At the rear of a robot's forearm this gear turns the innermost of three concentric shafts, the one for tool twist, with up to 21 N m at 2,300 rpm. With the teeth's rear face as zero, a 28-tooth pinion of module 2.5 and 20° meshes at 87.5 mm over 16 mm of face. Bearings of 25 × 37 × 7 mm stand at −22 to −15 and at 24 to 31 mm, followed by a seal for a Ø25 track up to 38.5 mm and then a turning bore of 29 mm. The shaft's external spline, 17 teeth of module 1, starts at 22 mm and is 30 long; its Ø19 shoulder rests at 63 mm. A Ø20 rubber cap closes the rear against grease. One per robot, 1,500 robots a year.

With the pinion at 87.5 mm, the wheel needs 42 teeth and is 110 mm over the tips.

The bearings stand on both sides of the teeth, 46 mm apart at their middles, so I make wheel and hub in one piece with a 25 mm journal at each end. The front journal runs on to 39 mm and serves as the seal's track too. Shoulders of 29 mm locate both rings.

Ahead of the seal the hub narrows to 24.5 mm to run free in the 29 mm bore. It carries the broached spline from 21 to 63 mm, and its end face is the stop for the shaft's shoulder. The wall over the spline is 2.6 mm and sees about 12 MPa. Behind the spline the bore opens to 20 mm, which clears the broach and seats the cap.

The seal's lip has to climb onto its track when the hub slides in. A square step, 0.25 mm high, could cut it, so a polished cone from 40 back to 39 mm leads it up. The hub's front end is a polished 30° cone down to Ø22.5; a 0.3 mm chamfer would leave Ø23.9 there, 1.4 mm too wide for the lead-in of a 25 mm seal. This cone thins the wall to 1.6 mm, but only beyond 61 mm, where it carries no torque: the shaft's teeth end at 52 mm.

Turned, hobbed and case-hardened 16MnCr5, with ground journals. The teeth are cut 0.12 mm thin: the quench may take up 0.07 mm, and 0.05 mm stays as the wheel's share of the play in the mesh.

The part in CadQuery (millimetres):

```python
"""J6 gear."""

import math
import cadquery as cq


def polar(radius, angle):
    return (radius * math.cos(math.radians(angle)), radius * math.sin(math.radians(angle)))


LIGHT_FIT = 0.01
THINNING = 0.02  # of every gear tooth after hardening, in modules
QUENCH_GROWTH, QUENCH_OVAL = 0.001, 0.08  # what hardening adds to a wheel's diameter at most: a share of it, and out of round
WRIST_MODULE, FACE = 2.5, 16
WHEEL_TEETH = 42
SPLINE_MODULE, SPLINE_TEETH = 1, 17  # of the innermost shaft
J6_HUB = 63
EDGE = 0.3  # chamfer of the outer corners and the bore's mouths


def half_tooth(module, count, radius, backlash):
    """Half the angle that an involute tooth takes up at a radius, in degrees."""
    base = module * count / 2 * math.cos(math.radians(20))
    involute = lambda angle: math.tan(angle) - angle
    return math.degrees((math.pi / 2 - backlash / module) / count + involute(math.radians(20)) - involute(math.acos(min(base / radius, 1))))


def backlash(module, count):
    """What a tooth is thinned by when it is cut: by its share of the mesh's and by what the quench will add."""
    swell = QUENCH_GROWTH * module * count + QUENCH_OVAL
    return round(THINNING * module + swell * math.tan(math.radians(20)), 2)


def hob(module, count, width):
    """A toothed wheel on the XY plane; one tooth stands on +x."""
    # Hardened teeth stay as hobbed; honing their flanks needs a gear finisher
    root, top = module * (count / 2 - 1.25), module * (count / 2 + 1)
    thinning = backlash(module, count)
    foot, middle, tip = [(r, half_tooth(module, count, r, thinning)) for r in (root, (root + top) / 2, top)]
    wheel = cq.Workplane("XY").moveTo(*polar(root, -foot[1]))
    for k in range(count):
        at = lambda r, a: polar(r, a + 360 * k / count)
        if k:
            wheel = wheel.lineTo(*at(root, -foot[1]))
        wheel = (
            wheel
            .threePointArc(at(middle[0], -middle[1]), at(top, -tip[1]))
            .threePointArc(at(top, 0), at(top, tip[1]))
            .threePointArc(at(*middle), at(*foot))
        )
    return wheel.close().extrude(width)


def spline_hole(module, count):
    """Corners of the broached hole that takes a spline."""
    radii = [module * (count / 2 + height) for height in (-1.2, -0.45, -0.15, 0.25, 0.7, 1.15)]
    flank = [(r, half_tooth(module, count, r, 0)) for r in radii]
    tooth = [(r, -a) for r, a in flank] + flank[::-1]
    return [polar(r, a + 360 * k / count) for k in range(count) for r, a in tooth]


# Two polished cones lead the seal's lip in: one of 30 degrees on the hub's end, and one from the hub up to the track
track = (25 + LIGHT_FIT) / 2
hub = (
    cq.Workplane("XZ")
    .polyline([
        (0, -22), (track - EDGE, -22), (track, -22 + EDGE), (track, -15),
        (14.5 - EDGE, -15), (14.5, -15 + EDGE), (14.5, 24 - EDGE), (14.5 - EDGE, 24),
        (track, 24), (track, 39), (12.25, 40), (12.25, J6_HUB - 1.73), (11.25, J6_HUB), (0, J6_HUB),
    ])
    .close()
    .revolve(360, (0, 0), (0, 1))
)

minor = SPLINE_MODULE * (SPLINE_TEETH - 2) / 2
bore = (
    cq.Workplane("XZ")
    .polyline([
        (0, -22), (10 + EDGE, -22), (10, -22 + EDGE), (10, 21),
        (minor + EDGE, 21), (minor, 21 + EDGE), (minor, J6_HUB - EDGE), (minor + EDGE, J6_HUB), (0, J6_HUB),
    ])
    .close()
    .revolve(360, (0, 0), (0, 1))
)

broach = (
    cq.Workplane("XY", origin=(0, 0, -22))
    .polyline(spline_hole(SPLINE_MODULE, SPLINE_TEETH))
    .close()
    .extrude(J6_HUB + 22)
)

result = hub.union(hob(WRIST_MODULE, WHEEL_TEETH, FACE)).cut(bore).cut(broach)
```
